The camera of a small racing quadcopter sits between two upright side plates. Posts hold those plates parallel and take knocks on the nose.

- Distance between the side plates' inner faces: 23 mm.
- Each plate is 2 mm thick. An M2 × 6 button-head screw comes through it into each end of the post.
- Worst load: 50 N across the post at mid-length.
- Mass counts, as everything here flies.
- Four in each craft, 200 a year.

The post is a round spacer, 3.5 mm in diameter and 23 mm long, turned from 7075-T6 bar and anodised dark grey. Its length sets the gap between the plates, so the end faces are turned square.

As a simple beam under 50 N at mid-length, it carries 50 × 23 / 4 = 288 N mm. The middle 8 mm is solid, with a section modulus of 4.2 mm³, so the stress is 68 MPa. The alloy yields far above that.

The diameter leaves 0.75 mm of wall round an M2 thread. Each screw enters 4 mm, two diameters. The thread is 6 mm deep and the drilling 7.5 mm, so the screw can't bottom before it clamps. A 0.3 mm chamfer takes off the sharp edges.

The part in CadQuery (millimetres):

```python
"""Cross post."""

import cadquery as cq

CAMERA_BAY = 23
POST_D, POST_THREAD, POST_DRILLED, POST_CHAMFER = 3.5, 6, 7.5, 0.3
length = CAMERA_BAY

bar = (
    cq.Workplane("XY")
    .circle(POST_D / 2)
    .extrude(length)
    .edges("%CIRCLE")
    .chamfer(POST_CHAMFER)
)
for end in (">Z", "<Z"):
    bar = bar.faces(end).workplane(origin=(0, 0, 0)).hole(2, POST_THREAD)
    bar = bar.faces(end).workplane(origin=(0, 0, 0)).hole(1.6, POST_DRILLED)

result = bar
```
